Sizes in mm; datum is the middle of the servo's base, x toward the motor, z up.
- Job: carries a servo's motor, gear pins, lower output bearing and sensor. Covers meet it at z 3 and z 23.
- Must pass a 41 x 20.5 opening.
- Axes at y 0, true within 0.03: output x -10.1, centre pin 0.3, motor and outer pin 9.3.
- Motor: 17 across, front face z 21.3, boss 5 x 1.3. Its pinion, 3.85 across, ends at z 24.9 and meshes with a 15.3 wheel on the centre pin, z 23.7 to 24.9.
- Outer pin: 1.5 across, from z 25.9 up, inside a rotating hub of 7.6 bore, closed at z 29.3. Centre pin's seat: 3 across, z 21.9 up.
- Fixed bush: bore 4.8, z 26.2 to 28.7, loaded with 123 N sideways.
- Sensor: a potentiometer 12 across and 5 high, body top z 22, with a 1.5 peg 1.2 high on it at x -13.35, y 3.25; its 2.5 shaft rises through the bush into a coupler in the output gear, which centres it. Two 2 mm screws then clamp it.
- Top cover: set by two dowels, 1.5 across and 3.2 deep, at x -4.3, y ±8.3, true within 0.03. Four 2 mm case screws pass through at x ±17.7, y ±7.4.
- Motor screws: two M1.6, at x 9.3, y ±5.6.
- Control board: 15.8 wide, upper face z 3.2. Lead's grommet: neck 5.6 x 3, centred at z 3.5 in the end wall away from the motor.
- Dry, dusty use; 50,000 a year.

The awkward demand is a pin standing directly over a running pinion, with gear centres true to 0.03 mm. I mould the piece in PA6-GF30 with 1.2 mm walls and 0.5° of draft, which makes it 40.55 x 20.35 mm at its widest. Moulding alone will not hold the centres, so the post, pin seats and dowel holes are milled afterwards in one set-up, located on the motor's pilot bore.

That bore is 5.02 mm, a close fit on the motor's boss. Above it a pedestal 7 mm across bridges the pinion. Toward the centre pin it is only a roof, 0.4 mm over the pinion, so the wheel can reach in. The outer pin sits 3.4 mm deep in it.

The bush presses on to a 4.85 mm post, bored for the sensor's shaft. Three gussets stop the bush at its height and stiffen the post. Without them, 123 N at 4.2 mm above the deck would give about 46 MPa.

The noses that centre the control board are 0.9 mm wide along x, because the ledges above them taper to 0.98 mm. At 1.1 mm each nose would catch the core by 0.06 mm a side. Along y they do measure 1.1 mm, which runs them into the side wall. At 0.9 mm they would end 0.07 mm short of it, with a slit too thin to mould.

CAD program (CadQuery, mm):

```python
"""Middle case."""

import math
import cadquery as cq

CASE_L, CASE_W, CORNER_R = 40.2, 20, 1  # with its draft it passes the standard servo opening of 41 x 20.5, lead first
LOW_SEAM, HIGH_SEAM = 3, 23
DRAFT = 0.5
WALL = 1.2
REGISTER_PLAY = 0.1
PILOT_PLAY = 0.05
SCREW_X, SCREW_Y = 17.7, 7.4
DOWEL_X, DOWEL_Y, DOWEL_BOSS_D = -4.3, 8.3, 3  # two dowels set the top cover's seats over the deck's
DOWEL_SUNK = 3.2
COVER_BOSS_R = 2
PILOT_D = 1.6
SEAT_BOSS_D = 5.2
DECK_UNDER, DECK_Z = 22, 23.5
COLUMN_R, SCREW_HOLE_D, SCREW_MOUTH_D = 2, 2.2, 2.4
CRADLE_Z, CRADLE_PLAY, CRADLE_SPREAD, WEB_T = 14, 0.25, 45, 1  # half-wall round the motor
PEDESTAL_D, PEDESTAL_ROOF, PEDESTAL_SHOULDER, PEDESTAL_Z = 7, 25.3, 26.5, 29.3  # bridges the motor pinion
PEDESTAL_NECK_D, PINION_ROOM_D, WINDOW_X, TAPER = 4, 4.5, 8.3, 0.1  # TAPER: draft on the radius of short cores
MOTOR_PILOT_H, MOTOR_FIT = 1.4, 0.02  # an unbroken bore, so much wider than the motor's boss
POST_Z, POST_PRESS, POST_FOOT_D, POST_BORE, GUSSET_R = 28.6, 0.05, 5.1, 2.9, 4  # the lower bush is pressed onto its full round
SOCKET_H, POT_BOSS_D, MOTOR_PAD_W = 2, 4.2, 3.8
POT_CLAMP = 0.2  # the bosses end so far short, and the screws' washers bear on the potentiometer
POT_FLOAT = 0.15  # a side, in its socket: the coupler centres the potentiometer before the screws clamp it
LEDGE_X, LEDGE_Y, LEDGE_T, BOARD_PLAY = -11.4, 7, 1.3, 0.2  # the board lies under two ledges here
GUIDE_T, GUIDE_Z, GUIDE_LEAD = 1.1, 1.9, 0.5  # a nose on each ledge centres the board while it is soldered
GUIDE_W = 0.9  # the noses along x: narrower than the ledges' drafted ends, so that the core draws off


class Gear:
    def __init__(self, module, teeth, face):
        self.module = module
        self.teeth = teeth
        self.face = face


MOTOR_PINION = Gear(0.3, 10, 2)
WHEEL_1 = Gear(0.3, 50, 1.2)
PINION_1 = Gear(0.3, 10, 2.3)
PINION_3 = Gear(0.4, 12, 4.4)
OUTPUT_WHEEL = Gear(0.4, 40, 4.5)
GEAR_GAP, BREAK, LEAD_IN = 0.4, 0.1, 0.3


def centres(a, b):
    return a.module * (a.teeth + b.teeth) / 2


OUTPUT_X = -10.1
CENTRE_X = OUTPUT_X + centres(OUTPUT_WHEEL, PINION_3)
MOTOR_X = CENTRE_X + centres(WHEEL_1, MOTOR_PINION)
PIN_D = 1.5
SEAT_D = 3
SEAT_L = 1.8
SEAT_PROUD = 0.2
WHEEL_1_Z = DECK_Z + SEAT_PROUD
PINION_1_Z = WHEEL_1_Z + WHEEL_1.face
WHEEL_3_Z = PINION_1_Z + PINION_1.face + PINION_3.face
OUTPUT_Z = WHEEL_3_Z - GEAR_GAP - OUTPUT_WHEEL.face
OUTER_PIN_Z = 25.9
BUSH_BORE = 4.8
BUSH_L = 2.5
BUSH_DEPTH = 2
BUSH_Z = OUTPUT_Z + BUSH_DEPTH - BUSH_L
POST_D = BUSH_BORE + POST_PRESS
MOTOR_D = 17
MOTOR_Z = 21.3
MOTOR_BOSS_D = 5
MOTOR_SCREW_Y = 5.6
MOTOR_HOLE_D = 1.8
POT_D = 12
POT_H = 5
POT_PEG_D, POT_PEG_R, POT_PEG_ANGLE = 1.5, 4.6, 135
POT_SCREW_R = 8.2
POT_SCREW_ANGLE = 42
POT_SCREW_L = 5
POT_Z = DECK_UNDER - POT_H
BOARD_W = 15.8
BOARD_Z = 3.2
LEAD_Z = 3.5
GROMMET_W = 5.6
GROMMET_H = 3
GROMMET_SQUEEZE = 0.3  # the notch is so much smaller than the neck, which then grips the lead
TAPPING_PITCH = 0.6
MIDDLE_H = HIGH_SEAM - LOW_SEAM
FLARE = MIDDLE_H * math.tan(math.radians(DRAFT))
END_X = CASE_L / 2
SCREWS = [(x * SCREW_X, y * SCREW_Y) for x in (-1, 1) for y in (-1, 1)]
DOWELS = [(DOWEL_X, y * DOWEL_Y) for y in (-1, 1)]
MOTOR_SCREWS = [(MOTOR_X, y * MOTOR_SCREW_Y) for y in (-1, 1)]


def polar(r, degrees, x=0):
    return x + r * math.cos(math.radians(degrees)), r * math.sin(math.radians(degrees))


POT_SCREWS = [polar(POT_SCREW_R, side * POT_SCREW_ANGLE, OUTPUT_X) for side in (-1, 1)]


def level(z, x=0, y=0):
    return cq.Workplane("XY", origin=(x, y, z))


def cones(points, z, low_r, high_r, height):
    """Upright cones that stand on z."""
    cone = cq.Solid.makeCone(low_r, high_r, height)
    return level(z).pushPoints(points).eachpoint(lambda loc: cone.moved(loc), True)


def both_sides(feature):
    return feature.mirror("XZ", union=True)


def case_outline(inset=0):
    """The case in plan at the upper seam, drawn in by inset."""
    return (
        cq.Sketch()
        .rect(CASE_L - 2 * inset, CASE_W - 2 * inset)
        .vertices()
        .fillet(CORNER_R - inset)
    )


def room_outline(inset, corner_r, blend=WALL / 2):
    """The room inside the walls and between the screw bosses."""
    reach = 4
    return (
        cq.Sketch()
        .rect(CASE_L - 2 * inset, CASE_W - 2 * inset)
        .rarray(2 * SCREW_X + reach, 2 * SCREW_Y + reach, 2, 2)
        .rect(2 * corner_r + reach, 2 * corner_r + reach, mode="s")
        .reset()
        .vertices("not (>X or <X or >Y or <Y)")
        .fillet(corner_r)
        .reset()
        .vertices(">X or <X or >Y or <Y")
        .fillet(blend)
        .reset()
    )


def dowel_boss_outline(z, play=0):
    """The boss round the far dowel, reaching into the wall."""
    r = DOWEL_BOSS_D / 2 + play
    end = DOWEL_BOSS_D / 2
    return (
        level(z, *DOWELS[1])
        .moveTo(-r, end)
        .lineTo(-r, 0)
        .threePointArc((0, -r), (r, 0))
        .lineTo(r, end)
        .close()
    )


def cradle():
    """The half-wall round the motor, tied to both sides."""
    inner = MOTOR_D / 2 + CRADLE_PLAY
    tie_x = polar(inner, 180 - CRADLE_SPREAD, MOTOR_X)[0]
    drop = CRADLE_Z - DECK_UNDER
    tie = level(DECK_UNDER, tie_x - WEB_T / 2).rect(WEB_T, CASE_W).extrude(drop, taper=DRAFT)
    half = level(DECK_UNDER, tie_x - CASE_W / 2).rect(CASE_W, 2 * CASE_W).extrude(drop, taper=DRAFT)
    bore = level(DECK_UNDER, MOTOR_X).circle(inner).extrude(drop, taper=-DRAFT)
    return (
        level(DECK_UNDER, MOTOR_X)
        .circle(inner + WEB_T)
        .extrude(drop, taper=DRAFT)
        .union(tie)
        .intersect(half)
        .cut(bore)
    )


def pot_boss():
    """A screw boss beside the potentiometer, tied to the far wall."""
    x, y = POT_SCREWS[1]
    drop = POT_Z + POT_CLAMP - DECK_UNDER
    web = level(DECK_UNDER, x, y + CASE_W / 8).rect(WEB_T, CASE_W / 4).extrude(drop, taper=DRAFT)
    return level(DECK_UNDER, x, y).circle(POT_BOSS_D / 2).extrude(drop, taper=DRAFT).union(web)


def ledge():
    return (
        level(DECK_UNDER, LEDGE_X, (LEDGE_Y + CASE_W / 2) / 2)
        .rect(LEDGE_T, CASE_W / 2 - LEDGE_Y)
        .extrude(BOARD_Z + BOARD_PLAY - DECK_UNDER, taper=DRAFT)
    )


def board_guide():
    """The nose under the far ledge, beside the board's edge."""
    y, top = BOARD_W / 2 + REGISTER_PLAY, BOARD_Z + BOARD_PLAY
    return (
        cq.Workplane("YZ", origin=(LEDGE_X, 0, 0))
        .polyline([(y, top), (y, GUIDE_Z + GUIDE_LEAD), (y + GUIDE_LEAD, GUIDE_Z), (y + GUIDE_T, GUIDE_Z), (y + GUIDE_T, top)])
        .close()
        .extrude(GUIDE_W / 2, both=True)
    )


def pedestal():
    """Stands over the motor pinion and carries the outer pin. Toward gear 1 it has only a roof, which lies inside the motor's pilot bore."""
    axis = [(MOTOR_X, 0)]
    beyond_window = level(DECK_Z, WINDOW_X).box(2 * PEDESTAL_D, 2 * PEDESTAL_D, PEDESTAL_D, centered=(False, True, False))
    return (
        cones(axis, DECK_Z, PEDESTAL_D / 2, PEDESTAL_D / 2 - 2 * TAPER, PEDESTAL_SHOULDER - DECK_Z)
        .intersect(beyond_window)
        .union(cones(axis, PEDESTAL_ROOF, PINION_ROOM_D / 2, PINION_ROOM_D / 2 - TAPER, PEDESTAL_SHOULDER - PEDESTAL_ROOF))
        .union(cones(axis, PEDESTAL_SHOULDER, PEDESTAL_NECK_D / 2, PEDESTAL_NECK_D / 2 - TAPER, PEDESTAL_Z - PEDESTAL_SHOULDER))
    )


def bush_post():
    """Carries the lower bush, on three gussets that the bush stops against."""
    height = BUSH_Z - DECK_Z
    return (
        level(DECK_Z, OUTPUT_X)
        .circle(POST_D / 2)
        .extrude(POST_Z - DECK_Z)
        .faces(">Z")
        .edges()
        .chamfer(LEAD_IN)
        .union(level(DECK_Z, OUTPUT_X).circle(POST_FOOT_D / 2).extrude(height))
        .union(level(DECK_Z, OUTPUT_X).rect(WALL, 2 * GUSSET_R).extrude(height))
        .union(level(DECK_Z, OUTPUT_X - GUSSET_R / 2).rect(GUSSET_R, WALL).extrude(height))
    )


def motor_chamber():
    """The hollow of the middle case, with the openings that reach up through the deck."""
    pilot_r = (MOTOR_BOSS_D + MOTOR_FIT) / 2
    room = (
        level(LOW_SEAM)
        .placeSketch(room_outline(WALL - FLARE, COLUMN_R))
        .extrude(DECK_UNDER - LOW_SEAM, taper=DRAFT)
        .faces(">Z")
        .edges()
        .fillet(LEAD_IN)
    )

    # Motor cradle and seating pads, and the boss under the centre pin
    pad_h = DECK_UNDER - MOTOR_Z
    room = (
        room.cut(cradle())
        .cut(level(MOTOR_Z, MOTOR_X).circle(PEDESTAL_D / 2 + WEB_T).extrude(pad_h))
        .cut(level(MOTOR_Z, MOTOR_X).slot2D(2 * MOTOR_SCREW_Y + MOTOR_PAD_W, MOTOR_PAD_W, 90).extrude(pad_h))
        .cut(level(MOTOR_Z, CENTRE_X).circle(SEAT_BOSS_D / 2).extrude(pad_h))
    )

    # Potentiometer socket, its screw bosses, the dowels' bosses, and the board's ledges
    dowel_boss = dowel_boss_outline(DECK_UNDER).extrude(HIGH_SEAM - DOWEL_SUNK - WALL - DECK_UNDER, taper=DRAFT)
    room = (
        room.cut(level(DECK_UNDER - SOCKET_H, OUTPUT_X).circle(POT_D / 2 + POT_FLOAT + WEB_T).extrude(SOCKET_H))
        .cut(both_sides(pot_boss()))
        .cut(both_sides(dowel_boss))
        .union(cones([(OUTPUT_X, 0)], POT_Z, POT_D / 2 + POT_FLOAT + PILOT_PLAY, POT_D / 2 + POT_FLOAT, POT_H))
        .union(level(POT_Z).pushPoints(POT_SCREWS).circle(PILOT_D / 2).extrude(POT_SCREW_L + TAPPING_PITCH))
        .cut(both_sides(ledge()))
    )

    # Through the deck: sensor shaft, the motor's pilot bore, and above it the room of its pinion
    room = (
        room.union(cones([(OUTPUT_X, 0)], DECK_UNDER, POST_BORE / 2 + TAPER, POST_BORE / 2, POST_Z - DECK_UNDER))
        .union(level(MOTOR_Z, MOTOR_X).circle(pilot_r).extrude(MOTOR_PILOT_H))
        .union(
            cones(
                [(MOTOR_X, 0)],
                MOTOR_Z + MOTOR_PILOT_H,
                pilot_r - TAPER,
                PINION_ROOM_D / 2,
                PEDESTAL_ROOF - MOTOR_Z - MOTOR_PILOT_H,
            )
        )
    )

    # Lower halves of the screw passages
    return room.union(cones(SCREWS, LOW_SEAM, SCREW_MOUTH_D / 2, SCREW_HOLE_D / 2, MIDDLE_H / 2))


def cable_notch():
    """The opening for the grommet's neck, shared by middle case and bottom cover."""
    return level(LEAD_Z, -END_X).box(4 * WALL, GROMMET_W - GROMMET_SQUEEZE, GROMMET_H - GROMMET_SQUEEZE)


def make_middle_case():
    # Shell, and the raised deck that closes the seam inside the top cover
    shell = (
        level(LOW_SEAM)
        .placeSketch(case_outline(-FLARE))
        .extrude(MIDDLE_H, taper=DRAFT)
        .faces(">Z")
        .edges()
        .chamfer(BREAK)
    )
    deck = (
        level(HIGH_SEAM)
        .placeSketch(room_outline(WALL + REGISTER_PLAY, COVER_BOSS_R + REGISTER_PLAY))
        .extrude(DECK_Z - HIGH_SEAM)
        .cut(both_sides(dowel_boss_outline(HIGH_SEAM, REGISTER_PLAY).extrude(DECK_Z - HIGH_SEAM)))
        .faces(">Z")
        .edges()
        .chamfer(BREAK)
    )
    case = (
        shell.union(deck)
        .union(pedestal())
        .union(bush_post())
        .cut(motor_chamber())
        .cut(cable_notch())
        .union(both_sides(board_guide()))
    )

    # Pin seats, dowel holes, and the other holes from above
    return (
        case.copyWorkplane(level(WHEEL_1_Z))
        .pushPoints([(CENTRE_X, 0)])
        .hole(SEAT_D, SEAT_L)
        .copyWorkplane(level(PEDESTAL_Z))
        .pushPoints([(MOTOR_X, 0)])
        .cskHole(PIN_D, PIN_D + 2 * LEAD_IN, 90, PEDESTAL_Z - OUTER_PIN_Z)
        .copyWorkplane(level(HIGH_SEAM))
        .pushPoints(DOWELS)
        .cskHole(PIN_D, PIN_D + 2 * LEAD_IN, 90, DOWEL_SUNK)
        .copyWorkplane(level(DECK_Z))
        .pushPoints(MOTOR_SCREWS)
        .hole(MOTOR_HOLE_D, DECK_Z - MOTOR_Z)
        .copyWorkplane(level(DECK_Z))
        .pushPoints([polar(POT_PEG_R, POT_PEG_ANGLE, OUTPUT_X)])
        .hole(POT_PEG_D + 2 * POT_FLOAT, DECK_Z - DECK_UNDER)
        .cut(cones(SCREWS, HIGH_SEAM - MIDDLE_H / 2, SCREW_HOLE_D / 2, SCREW_MOUTH_D / 2, MIDDLE_H / 2))
    )


result = make_middle_case()
```
